The base of a robot floor track has two upright steel walls, 10 mm thick and 233 mm high, with their inner faces 320 mm apart. At each pair of feet a member must tie the walls together and keep them square.

Heights count from the walls' lower edge, widths from the middle of the track.

- Outside each wall a foot plate lies from 0 to 20 mm high.
- Rollers press on the rail above each wall with up to 10 kN, 189 mm from the middle; the floor answers at the foot, 225 mm from the middle.
- The member must stay within the walls' height.
- The finished frame is heated for stress relief, then painted. It stands in a workshop with coolant mist.
- 480 are needed a year.

The rollers' load and the foot's answer stand 36 mm apart, so the member sees 10 kN × 0.036 m = 360 N·m of bending. A stock box section in S235, 100 × 180 × 6, has a section modulus of about 146,000 mm³, which gives 2.5 MPa. Strength doesn't set the size. The height does: 180 mm of weld on each wall holds it square, where a flat bar would let it fold.

Placed 20 mm above the lower edge, the tube starts level with the top of the foot plate and ends 33 mm below the top of the wall.

One square saw cut at each end, 320 mm apart, gives it its length. The walls close both ends, so a 6 mm hole in the underside lets the air out when the frame is heated. Left open, it would let coolant mist creep in and rust the bare inside. So once the frame is painted, and before it is set on the floor, a plastic plug for 6 mm is pressed into the hole; it is a ribbed one, which grips in a wall 6 mm thick.

The model, in CadQuery:

```python
"""Cross tube, drawn about its own middle, which lies 110 mm above the walls' lower edge; y runs across the track."""

import cadquery as cq

BASE_W = 340
WALL = 10
INNER_W = BASE_W - 2 * WALL
TUBE_W = 100
TUBE_H = 180
TUBE_WALL = 6
TUBE_R = 12
TUBE_VENT = 6  # open for the stress relief, plugged once the frame is painted

bore = (
    cq.Workplane("XY")
    .box(TUBE_W - 2 * TUBE_WALL, INNER_W, TUBE_H - 2 * TUBE_WALL)
    .edges("|Y")
    .fillet(TUBE_R - TUBE_WALL)
)
vent = cq.Workplane("XY", origin=(0, 0, -TUBE_H / 2)).circle(TUBE_VENT / 2).extrude(TUBE_WALL)

result = (
    cq.Workplane("XY")
    .box(TUBE_W, INNER_W, TUBE_H)
    .edges("|Y")
    .fillet(TUBE_R)
    .cut(bore)
    .cut(vent)
)
```
